This frame holds the window of an underwater lamp on its seal, in air and down to 300 m in sea water, where the pressure itself pushes the glass home. From the window's centre, the lamp body's front face is 88 x 56 mm with 5 mm corners, and four M2.5 screws come through it from behind at (±40, ±24), reaching 6.5 mm past the face. The toughened glass is 80.4 x 50.4 mm with 9.7 mm corners and 7.95 to 8 mm thick; it lies on that face over an O-ring of 1.5 mm cord, squeezed 0.35 mm when the glass touches the face, and 73 x 43 mm of it, with 6 mm corners, has to stay clear. The frame may stand 12 mm forward, and 80 a year are needed.

Pressure loads the glass toward the body, so the bezel only has to squeeze the seal and keep the glass from falling out. A thin front lip is enough: 2.5 mm, lapping the glass by 3.7 mm all round.

The seat behind it is 8 mm deep, the glass's greatest thickness. The bezel therefore closes metal to metal on the body, and tightening the screws harder can't clamp the glass harder. There is 0.2 mm of play round its edge. The seat's depth must be held between 8 and 8.05 mm: any shallower, and the screws could clamp the glass. In air the seal lifts the glass against the lip, so the thinnest glass in the deepest seat leaves 0.25 mm of squeeze, 17% of the cord, which is still enough for a face seal at rest.

Total depth is 10.5 mm. The M2.5 threads are blind, 7.5 mm deep, so no screw shows in front. Water reaches them from behind and through the metal joint, but they lie outside the O-ring, so it can't get into the lamp that way. They fit in the corners because the glass's corners are rounder than the frame's; 1.6 mm of metal remains between thread and seat.

I mill it from 6061-T6, seat and threads from behind, then the face and its 1 mm chamfer from the front. It is hard anodised against sea water.

The part in FreeCAD (millimetres):

```python
"""Lamp bezel. The origin is the window's centre on the bezel's front, z points forward, and the lamp body's face lies at z = -10.5."""

import FreeCAD as App
import Part
from FreeCAD import Vector

PITCH = {2.5: 0.45, 3: 0.5, 4: 0.7, 5: 0.8, 8: 1.0, 10: 1.5, 16: 1.5}  # M8 and M16 are fine threads; only M2.5 is used here
RUNOUT = 3  # pitches drilled past a blind thread
FIT = 0.1
LAMP, LAMP_R, WINDOW, WINDOW_R = (88, 56, 36.5), 5, (73, 43), 6
BEZEL_T, GLASS_T, GLASS_LAP, BEZEL_CHAMFER = 10.5, 8, 3.7, 1  # glass for 30 bar
LAMP_SCREW = (40, 24)


def four(x, y):
    return [(x, y), (-x, y), (-x, -y), (x, -y)]


def rounded_block(length, width, radius, height):
    """A block with rounded upright edges, standing on the bezel's back."""
    block = Part.makeBox(length, width, height, Vector(-length / 2, -width / 2, -BEZEL_T))
    return block.makeFillet(radius, [e for e in block.Edges if e.BoundBox.ZLength > height / 2])


def bore(point, diameter, depth):
    return Part.makeCylinder(diameter / 2, depth, point)


def tapped(point, size, depth):
    """A blind thread with its drilled run-out."""
    thread = bore(point, size, depth)
    return thread.fuse(bore(point, size - PITCH[size], depth + RUNOUT * PITCH[size]))


def window_offset(offset, height):
    """The lamp's window, grown by offset."""
    return rounded_block(WINDOW[0] + 2 * offset, WINDOW[1] + 2 * offset, WINDOW_R + offset, height)


LAMP_THREAD = 7.5

bezel = rounded_block(LAMP[0], LAMP[1], LAMP_R, BEZEL_T).cut(window_offset(0, BEZEL_T))
bezel = bezel.makeChamfer(BEZEL_CHAMFER, [e for e in bezel.Edges if abs(e.CenterOfMass.z) < 0.001])
bezel = bezel.cut(window_offset(GLASS_LAP + 2 * FIT, GLASS_T))
for x, y in four(*LAMP_SCREW):
    bezel = bezel.cut(tapped(Vector(x, y, -BEZEL_T), 2.5, LAMP_THREAD))

result = bezel
Part.show(result)
```
